Bottom shell of a toy robot that rolls indoors and gets dropped from 0.85 m; 200,000 a year. Datum: floor under the toy's middle, x left, y rear, z up, in mm.
- Top shell: meets at z 37.5, outline x ±41, y −36.5 to 38.2; its 5 mm screw bosses at (±27, −26), (±19, 30.5).
- Swivelling drive unit, 30 across, on (0, −24). Its gearbox stands at z 27, screws (16.5, −10.6), (−27, −10.6).
- Three AA cells along x at y 0.2, 14.75 and 29.3, z 18.3, changed from below; 0.4 contact plates at x ±28.25; door screw (32.9, 10.8); the door's two tabs, 6 wide at y −0.75 and 30.25, reach out to x −31.9.
- Rollers 14 × 4.6 at (±36, 22.5), z 7, on 2 mm pins, up to 12 N on one.
- Lamp domes, 63 across, on both sides, each with two hooked keys, 22 high, that pass through the side wall at y ±27.9 to ±31.5, and front lamps, 14.6 across at x ±27, all centred on z 37.5; 1 mm lamp boards at x ±35.5.
- Circuit board at z 32.5, screws (19.5, −3.3), (19.5, 22.7).
- Switch at z 24, screws (20, −17.5), (35, −17.5), lever down.

Nearly everything drops in from above or, like the cells, from below. So I mould the shell in ABS with a mould that opens along z, and stand every boss, rib and groove that way. Only the holes for the rollers' pins run across, and two slides form them.

The walls are 1.5 mm, though the cell bay's thin to 1.2 mm at its rear rim and to 1.1 mm beside the drive unit. The cell bay is a box that hangs down to z 9.5; its 1.3 mm roof keeps the cells apart from the wiring above. The contact plates wedge in grooves at its ends. A round well, 31.4 mm at its narrowest, leaves the drive unit 0.7 mm all round.

Lamps and domes are centred on the seam, so each opening is half here and half in the top shell. Closing the shells traps them without screws. The top shell's bosses enter 7.4 mm tubes by 1 mm, which lines the two shells up, and the screws go in from below. The rollers run in forks with a cheek on each side, so their pins are held at both ends.

The part in CadQuery (millimetres):

```python
"""Lower base."""

from math import radians, sin, tan
import cadquery as cq

WALL, RIB, PLAY = 1.5, 1.2, 0.2
CORE_DRAFT = 0.6
PILOT_D, CLEAR_D, HEAD_ROOM_D, BOSS_D, TUBE_D = 1.9, 2.5, 4.9, 5, 7.4
SPIGOT, SEAT = 1, 2.6  # a boss enters its tube by SPIGOT; the screw's head bears SEAT behind the seam
SEAM_Z = 37.5
BELLY_Z = 16.5
SKIRT_Z = 9.5
SIDE_X, FRONT_Y, REAR_Y, CORNER_R, BELLY_R = 41, -36.5, 38.2, 4.5, 4
TURRET_Y, BULGE_R, WELL_R = -24, 17.5, 16
POD_X, POD_R, POD_ANGLE, POD_DEPTH = 22, 7, 45, 10  # the front curls in to the bulge from POD_X
LIP_X = 49.5
DOME_R = 31.5
LUG_H = 22
LUG_Y = 27.7
LAMP_X = 27
LAMP_D = 14.6
COLLAR_D = 17.6
COLLAR_Y = -38.7
COLUMN_Y = -26  # a screw column stands behind each front lamp
SHELL_SCREWS = [(LAMP_X, COLUMN_Y), (-LAMP_X, COLUMN_Y), (19, 30.5), (-19, 30.5)]
CRADLE_X = 2.5
WINDOW_W = 20
IDLER_X, IDLER_Y = 36, 22.5
IDLER_D = 14
FORK_X = (33.4, 38.6)
PIN_HOLE_D = 1.97  # a roller's 2 mm pin is pressed through, 0.03 tight; the knurl under its head is raised to 2.15 and bites, but isn't drawn
CELL_PITCH = 14.55
BAY_Y = 14.75
BAY_W, BAY_END_X, BAY_OUT_X, DOOR_Z, BAY_TOP_Z, ROOF_Z = 43.9, 28.6, 30, 11, 25.7, 27
CELL_WAYS = ((-1, 1), (0, -1), (1, 1))
CONTACT_T, CONTACT_W, CONTACT_X = 0.4, 10.5, BAY_END_X - 0.15
TAG_W = 2.4
BUTTON_H = 1.5
BUTTON_X = CONTACT_X - CONTACT_T - BUTTON_H
CHEEKS_X, NUB_WAY, SPRING_WAY = BUTTON_X - 0.3, 6.2, 7.8  # cheeks stand proud of the button, so that a reversed cell misses it
DOOR_TABS_Y = (BAY_Y - 15.5, BAY_Y + 15.5)
DOOR_TAB_W = 6
DOOR_EAR_W = 8.6
DOOR_SCREW_X, DOOR_SCREW_Y = 32.9, 10.8  # as near the middle as the idler allows
NUT_D, NUT_L = 3.5, 4  # brass insert
CAGE_TOP_Z = 20
TRAY_SCREWS = [(16.5, -10.6), (-27, -10.6)]
SWITCH_PILOT_D = 1.65
SWITCH_X = 27.5
SWITCH_Y = -17.5
SWITCH_Z = 24
SWITCH_HOLES = 15
SWITCH_TRAVEL = 3
BOARD_X = 19.5
BOARD_Y = 9.7
BOARD_Z = 32.5
BOARD_HOLES = [(0, -13), (0, 13)]
LIGHT_X = 36
LIGHT_W = 20
LIGHT_T = 1
LIGHT_EAR = 3
UP, DOWN, FORE, AFT, LEFT = cq.Vector(0, 0, 1), cq.Vector(0, 0, -1), cq.Vector(0, -1, 0), cq.Vector(0, 1, 0), cq.Vector(1, 0, 0)
SIDES = (1, -1)


def slope(angle):
    return tan(radians(angle))


def boss(places, way, d, length, draft=CORE_DRAFT):
    """Round features, d across at each place, that narrow along way (or widen, with a negative draft)."""
    if draft:
        solids = [cq.Solid.makeCone(d / 2, d / 2 - length * slope(draft), length, cq.Vector(at), way) for at in places]
    else:
        solids = [cq.Solid.makeCylinder(d / 2, length, cq.Vector(at), way) for at in places]
    return cq.Workplane().newObject(solids).combine()


def rib(places, way, width, height, length, draft=CORE_DRAFT):
    """Rectangular features that narrow along way, up or down."""
    solid = cq.Workplane().rect(width, height).extrude(length, taper=draft).val()
    planes = [cq.Plane(cq.Vector(at), LEFT, way) for at in places]
    return cq.Workplane().newObject([solid.moved(cq.Location(plane)) for plane in planes]).combine()


def outline_of(base, corners):
    """A closed outline on a workplane, from the (x, y, radius) of its corners."""
    points = [cq.Vector(x, y, 0) for x, y, _ in corners]
    arcs = []
    for i, (_, _, radius) in enumerate(corners):
        p = points[i]
        back = (points[i - 1] - p).normalized()
        ahead = (points[(i + 1) % len(points)] - p).normalized()
        inward = (back + ahead).normalized()
        half = back.getAngle(inward)
        reach = radius / tan(half)
        arcs.append((p + back * reach, p + inward * (radius / sin(half) - radius), p + ahead * reach))
    outline = base.moveTo(arcs[-1][2].x, arcs[-1][2].y)
    for start, middle, end in arcs:
        outline = outline.lineTo(start.x, start.y).threePointArc(middle, end)
    return outline.close()


def symmetric(half):
    """The whole of an outline whose right half is given."""
    return half + [(-x, y, radius) for x, y, radius in half[::-1]]


def pilots(places, way, depth, d=PILOT_D):
    """Blind holes for the tapping screws, with a lead-in."""
    return boss(places, way, d, depth).union(boss(places, way, d + 0.5, 0.4, 40))


def screw_seats(places, way, length):
    """Bores a tube whose mouth is at the seam: socket for the boss, clearance hole and the screw's well."""
    return (
        boss([cq.Vector(at) - way * PLAY for at in places], way, BOSS_D + PLAY, SPIGOT + PLAY)
        .union(boss(places, way, CLEAR_D, SEAT, 0))
        .union(boss([cq.Vector(at) + way * SEAT for at in places], way, HEAD_ROOM_D, length, -CORE_DRAFT))
    )


def base_plan(z, inset=0.0, drawn_in=0.0):
    """The base's outline at a height, without the bulge; the draft has drawn it in."""
    edge = inset + drawn_in
    side, front, pod = SIDE_X - edge, FRONT_Y + edge, POD_X - (POD_R - edge) * slope(POD_ANGLE / 2)
    half = [
        (pod - POD_DEPTH / slope(POD_ANGLE), front + POD_DEPTH, POD_R - inset + drawn_in),
        (pod, front, POD_R - edge),
        (side, front, CORNER_R - edge),
        (side, REAR_Y - edge, CORNER_R - edge),
    ]
    return outline_of(cq.Workplane(origin=(0, 0, z)), symmetric(half)).val()


def tub(inset=0.0, bottom=BELLY_Z, radius=BELLY_R):
    """The lower shell's body under the seam, inset from its skin."""
    height = SEAM_Z - bottom - inset
    foot = base_plan(bottom + inset, inset, height * slope(CORE_DRAFT))
    form = cq.Workplane(obj=cq.Solid.makeLoft([foot, base_plan(SEAM_Z, inset)], True))
    if radius:
        form = form.faces("<Z").edges().fillet(radius - inset)
    return form


def seam_openings():
    """What the two shells close round: the front lamps and the domes' keys."""
    return (
        boss([(s * LAMP_X, COLLAR_Y - 1, SEAM_Z) for s in SIDES], AFT, LAMP_D + PLAY, FRONT_Y + WALL - COLLAR_Y + 1.4, 0)
        .union(boss([(s * LAMP_X, FRONT_Y + WALL + 0.2, SEAM_Z) for s in SIDES], AFT, COLLAR_D - 0.6, 1.4, 0))
        .union(key_slots())
    )


def key_slots():
    places = [(s * (SIDE_X - WALL / 2), t * (LUG_Y + 2.4), SEAM_Z + 1) for s in SIDES for t in SIDES]
    return rib(places, DOWN, WALL + 1.2, 5.2, (LUG_H + PLAY) / 2 + 1).intersect(
        boss([(-LIP_X, 0, SEAM_Z)], LEFT, 2 * (DOME_R + PLAY), 2 * LIP_X, 0)
    )


def lamp_collars():
    above = cq.Workplane(origin=(0, FRONT_Y, SEAM_Z)).box(2 * SIDE_X, 20, COLLAR_D, centered=(True, True, False))
    return (
        boss([(s * LAMP_X, FRONT_Y + 3, SEAM_Z) for s in SIDES], FORE, COLLAR_D + 0.4, FRONT_Y + 3 - COLLAR_Y, 2)
        .faces("<Y").edges().chamfer(0.4)
        .cut(above)
    )


def light_ribs(length):
    """Two ribs behind each dome, whose notches take the ears of its board."""
    places = [(s * (LIGHT_X + 1.2), t * (LIGHT_W / 2 + 1.4), SEAM_Z - length) for s in SIDES for t in SIDES]
    return rib(places, UP, 7.6, RIB + 2 * length * slope(CORE_DRAFT), length)


def light_notches():
    return (
        cq.Workplane(origin=(0, 0, SEAM_Z))
        .pushPoints([(s * (LIGHT_X - LIGHT_T / 2), 0) for s in SIDES])
        .box(LIGHT_T + PLAY, LIGHT_W + 2 * LIGHT_EAR + 1, 2 * LIGHT_EAR + PLAY)
    )


def contact_seats():
    """(end, y, width) of the four contacts: the bridges join two cells, the others end in a tag."""
    return [(s, BAY_Y - s * CELL_PITCH, CONTACT_W) for s in SIDES] + [(s, BAY_Y + s * CELL_PITCH / 2, CONTACT_W + CELL_PITCH) for s in SIDES]


floor_z, bay_h, bay_front = BELLY_Z + WALL, BAY_TOP_Z - DOOR_Z, BAY_Y - BAY_W / 2 - 1.4
tray_places = [(x, y, ROOF_Z) for x, y in TRAY_SCREWS]
switch_places = [(SWITCH_X + s * SWITCH_HOLES / 2, SWITCH_Y, SWITCH_Z) for s in SIDES]
board_places = [(BOARD_X + x, BOARD_Y + y, BOARD_Z) for x, y in BOARD_HOLES]
shell_places = [(x, y, SEAM_Z) for x, y in SHELL_SCREWS]

# the cell bay and the discs behind the domes hang under the belly
discs = rib([(s * (SIDE_X + 0.3), 0, floor_z + 3) for s in SIDES], DOWN, 4, 2 * DOME_R, floor_z).intersect(
    boss([(-SIDE_X - 5, 0, SEAM_Z)], LEFT, 2 * DOME_R - 1, 2 * SIDE_X + 10, 0)
)
hanging = (
    rib([(0, bay_front + 25, floor_z + 3)], DOWN, 2 * BAY_OUT_X + 0.3, 50.3, floor_z + 3 - SKIRT_Z)
    .union(discs)
    .intersect(tub(bottom=2, radius=0))
)

# skirt round the turret
bulge = boss([(0, TURRET_Y, SEAM_Z)], DOWN, 2 * BULGE_R, SEAM_Z - SKIRT_Z).faces("<Z").edges().fillet(0.8)

# forks of the idlers
cheek = symmetric([(3.6, 3.6, 2), (6.4, floor_z + 1.5, 2)])
forks = (
    outline_of(cq.Workplane("YZ", origin=(0, IDLER_Y, 0)), cheek)
    .extrude(IDLER_X + 8, both=True)
    .intersect(rib([(s * x, IDLER_Y, floor_z + 1.5) for s in SIDES for x in (FORK_X[0] - 0.85, FORK_X[1] + 0.85)], DOWN, 1.8, 16, floor_z - 1.5))
)

shell = (
    tub()
    .union(hanging)
    .union(bulge)
    .union(lamp_collars())
    .union(forks)
    .union(rib([(-BAY_OUT_X - 1.35, y, floor_z) for y in DOOR_TABS_Y], DOWN, 4, DOOR_TAB_W + 3.2, floor_z - SKIRT_Z + 1.4))  # keepers of the door's tabs
    .union(boss([(DOOR_SCREW_X, DOOR_SCREW_Y, DOOR_Z)], UP, 2 * NUT_D, floor_z - DOOR_Z, -CORE_DRAFT))
)

# the room inside, less the bay, bosses and ribs
cradles = [(s * LAMP_X + t * CRADLE_X, (FRONT_Y + COLUMN_Y) / 2, BELLY_Z) for s in SIDES for t in SIDES]
room = (
    tub(WALL)
    .cut(rib([(0, bay_front + 25, BELLY_Z)], UP, 2 * BAY_OUT_X + 0.1, 50, ROOF_Z - BELLY_Z))
    .cut(boss([(0, TURRET_Y, CAGE_TOP_Z + 1)], DOWN, 2 * WELL_R + 2, 5, -CORE_DRAFT))
    .cut(boss(shell_places, DOWN, TUBE_D, SEAM_Z - BELLY_Z, -CORE_DRAFT))
    .cut(boss(tray_places, DOWN, BOSS_D, ROOF_Z - BELLY_Z, -CORE_DRAFT))
    .cut(boss(switch_places, DOWN, BOSS_D, 7, -CORE_DRAFT))
    .cut(boss(board_places, DOWN, BOSS_D, 7, -CORE_DRAFT))
    .cut(light_ribs(SEAM_Z - BELLY_Z))
    .cut(rib(cradles, UP, RIB + 0.4, COLUMN_Y - FRONT_Y, SEAM_Z - BELLY_Z - 3))  # cradles of the lamps' flanges
)
flanges = (
    cq.Workplane(origin=(0, FRONT_Y + WALL + 0.9, SEAM_Z))
    .pushPoints([(s * LAMP_X, 0) for s in SIDES])
    .box(LAMP_D, 1.4, COLLAR_D - 0.8)
)
shell = shell.cut(room).cut(flanges).cut(boss([(0, TURRET_Y, SEAM_Z)], DOWN, 2 * WELL_R, SEAM_Z))

# the bay, open from below
bay = rib([(0, BAY_Y, SKIRT_Z - 1)], UP, 2 * CHEEKS_X, BAY_W + 0.05, BAY_TOP_Z - SKIRT_Z + 1).cut(
    rib([(0, BAY_Y + s * CELL_PITCH / 2, BAY_TOP_Z) for s in SIDES], DOWN, 40, RIB + 0.1, 4)
)
for s, y, width in contact_seats():  # each plate's edges wedge in two grooves
    bay = bay.union(rib([(s * (BAY_END_X - 0.35), y, DOOR_Z - 0.5)], UP, 0.7, width + 0.4, bay_h + 0.5))
    bay = bay.union(rib([(s * (BAY_END_X - 0.63), y, DOOR_Z - 0.5)], UP, 1.4, width - 2, bay_h + 0.5))
for end, width in ((1, NUB_WAY), (-1, SPRING_WAY)):
    places = [(end * s * (BAY_END_X - 1.8), BAY_Y + row * CELL_PITCH, DOOR_Z - 0.5) for row, s in CELL_WAYS]
    bay = bay.union(rib(places, UP, 2.6, width, bay_h + 0.5))
rebate = DOOR_Z - SKIRT_Z + 2  # the door lies flush in a rim all round, with notches for its ear and tabs
bay = (
    bay.union(rib([(0, BAY_Y, SKIRT_Z - 2)], UP, 2 * BAY_END_X + 0.4, BAY_W + 0.07, rebate))
    .union(rib([(BAY_OUT_X, DOOR_SCREW_Y, SKIRT_Z - 2)], UP, 4, DOOR_EAR_W + 0.5, rebate))
    .union(rib([(0.9 - BAY_OUT_X, y, SKIRT_Z - 2) for y in DOOR_TABS_Y], UP, 2.3, DOOR_TAB_W + 0.5, rebate))
    .union(rib([(s * (BAY_END_X - 0.65), BAY_Y - s * CELL_PITCH, BAY_TOP_Z - 0.5) for s in SIDES], UP, 1.06, TAG_W + 0.6, 2.5, 0))
)

shell = (
    shell.cut(bay)
    .cut(rib([(-BAY_OUT_X - 1.17, y, floor_z + 0.5) for y in DOOR_TABS_Y], DOWN, 2.2, DOOR_TAB_W + 0.6, floor_z + 0.5 - SKIRT_Z))
    .cut(boss([(DOOR_SCREW_X, DOOR_SCREW_Y, DOOR_Z)], UP, NUT_D, NUT_L + 1.5, 0))
    .cut(pilots(tray_places, DOWN, ROOF_Z - floor_z))
    .cut(pilots(switch_places, DOWN, SWITCH_Z - floor_z + 0.3, SWITCH_PILOT_D))
    .cut(pilots(board_places, DOWN, BOARD_Z - ROOF_Z))
    .cut(rib([(SWITCH_X, SWITCH_Y, floor_z + 1)], DOWN, SWITCH_TRAVEL + 4, 4, 3))  # slot for the switch's lever
    .cut(screw_seats(shell_places, DOWN, SEAM_Z - SEAT - BELLY_Z + 0.5))
)
for s in SIDES:
    shell = shell.cut(boss([(s * (FORK_X[1] + 3), IDLER_Y, IDLER_D / 2)], LEFT * -s, PIN_HOLE_D, FORK_X[1] - FORK_X[0] + 5, 0))
shell = (
    shell.cut(boss([(s * (SIDE_X - WALL / 2) - 1.3, 0, SEAM_Z) for s in SIDES], LEFT, WINDOW_W, 2.6, 0))
    .cut(seam_openings())
    .cut(light_notches())
)

result = shell
```
